Please design the lower half of a sliding 1U fibre enclosure's housing. Datum: rack ears' front face y = 0, mid-width x = 0, underside z = 0.

- Ball slides, 35 high and 300 long, lie against your inner side faces, 427.8 apart, axis at z = 21.8. They have M4 threads at y = 15, 48, 81, M3 threads at 160 and 275, and 6 mm plain holes at 225 and 295.
- Rack ears lie on your outer faces, and their M4 screws pass through you into the slides.
- The drawer, 401.4 wide with its underside at z = 2.3, is lowered in from above. Shut, its floor ends at y = 320. A driver reaches it through each side at y = 99, needing 9 mm.
- The cover's inner faces are 430.4 apart, its underside at z = 42.8, its rear edge at y = 330. Its M3 screws come in at y = 225 and 295, z = 21.8.
- An M4 earth stud sits in the left side at y = 316.

Cables slide over the open rear edge. The open drawer puts 125 N on the slides. 4,000 a year.

The ear screws clamp this piece between ear and slide, so the 125 N goes almost straight through it. That allows 1.0 mm DC01, turret-punched, bent and powder coated. It is a channel 429.8 mm wide and 42.5 mm high, which leaves the cover 0.3 mm a side for powder and bending scatter.

The sides turn in at the top as 9 mm rims that carry the cover. The drawer's walls come down 14.2 mm inside my outer faces, so the rims leave 5.2 mm for lowering it.

One millimetre is too thin for an M3 thread, so the cover's screws go into drawn collars, 2.1 mm long in all. These stand 1.1 mm inside the wall, in the slides' 6 mm holes. The slide's M3 screws are countersunk, as the cover lies 0.3 mm outside them. The rear edge of the floor is folded into an open hem, so that cables slide over a round edge. The hem ends at y = 330 and stops short of the side bends.

CAD program (CadQuery, mm):

```python
"""Base."""

import cadquery as cq

T = 1
COVER_T = 0.8
DRAWER_T = 1.2
BEND_R = 1
RELIEF_W = 2
NEST = 0.3                                          # a side, where one bent piece lies in another: two coats of powder, and the brake's scatter
CLEAR = {3: 3.4, 4: 4.5}                            # clearance holes
FLAT_HEAD = {3: (5.5, 0.9, 0), 4: (7.5, 1.75, 0.45)}    # across, cone and rim: the undercut M3 of drive trays, and DIN 965 M4
SINK_HOLE = {3: 4.1, 4: CLEAR[4]}                   # under their 90 degree seats
COLLAR_H = {T: 1.1, DRAWER_T: 1.2}                  # by the sheet's thickness
HEIGHT = 43.6
MID = HEIGHT / 2
WIDTH, DEPTH = 432, 330
COVER_X = WIDTH / 2
BASE_X, BASE_H = COVER_X - COVER_T - NEST, HEIGHT - COVER_T - NEST
BASE_RIM, BASE_HEM_L = 9, 6                         # the rims carry the cover; cables slide over the hem
BASE_END = DEPTH - 1.5 * T
NOTCH_X = 202
HEM_X = NOTCH_X - RELIEF_W
EAR_SCREWS = (15, 48, 81)                           # through the base into the slides
COVER_SCREWS = (225, 295)                           # button heads, as the skirt is too thin to countersink
INNER_TRAVEL = 185
OUTER_SCREWS = (160, 275)
INNER_SCREWS = (42, 130, 284)
ACCESS_Y, ACCESS_D = INNER_SCREWS[-1] - INNER_TRAVEL, 9     # reaches the last inner screw
STUD_D, EARTH_Y = 4, 316                            # earth stud in the base's left side
SIDES = (-1, 1)


def at_side(side):
    """A workplane on a side wall's outer face, with x along the depth and z pointing outward."""
    return cq.Workplane(cq.Plane(origin=(side * BASE_X, 0, MID), xDir=(0, 1, 0), normal=(side, 0, 0)))


def along(ys):
    """Points at these depths, halfway up a side wall."""
    return [(y, 0) for y in ys]


rim = BASE_X - BASE_RIM

# the bent sheet: a rounded tube, open between the rims
inside = (
    cq.Workplane("XY", origin=(0, 0, T))
    .box(2 * (BASE_X - T), BASE_END, BASE_H - 2 * T, centered=(True, False, False))
    .edges("|Y").fillet(BEND_R)
)
opening = (
    cq.Workplane("XY", origin=(0, 0, BASE_H - 2 * T))
    .box(2 * rim, BASE_END, 2 * T, centered=(True, False, False))
)
base = (
    cq.Workplane("XY")
    .box(2 * BASE_X, BASE_END, BASE_H, centered=(True, False, False))
    .edges("|Y").fillet(BEND_R + T)
    .cut(inside)
    .cut(opening)
)

# the open hem at the rear
hem = (
    cq.Workplane("YZ")
    .moveTo(BASE_END - BASE_HEM_L, 2 * T)
    .lineTo(BASE_END, 2 * T)
    .threePointArc((BASE_END + 0.5 * T, 1.5 * T), (BASE_END, T))
    .lineTo(BASE_END, 0)
    .threePointArc((BASE_END + 1.5 * T, 1.5 * T), (BASE_END, 3 * T))
    .lineTo(BASE_END - BASE_HEM_L, 3 * T)
    .close()
    .extrude(HEM_X, both=True)
)
base = base.union(hem)

base = base.copyWorkplane(at_side(-1)).pushPoints(along([EARTH_Y])).hole(STUD_D, T)

for side in SIDES:
    base = (
        base.copyWorkplane(at_side(side))
        .pushPoints(along(EAR_SCREWS)).hole(CLEAR[4], T)
        .pushPoints(along([ACCESS_Y])).hole(ACCESS_D, T)
        .pushPoints(along(OUTER_SCREWS)).cskHole(SINK_HOLE[3], FLAT_HEAD[3][0], 90, T)
        # tapped collars, standing inside the wall
        .pushPoints(along(COVER_SCREWS)).circle((3 + T) / 2).extrude(-(T + COLLAR_H[T]))
        .pushPoints(along(COVER_SCREWS)).hole(3, T + COLLAR_H[T])
    )

result = base
```
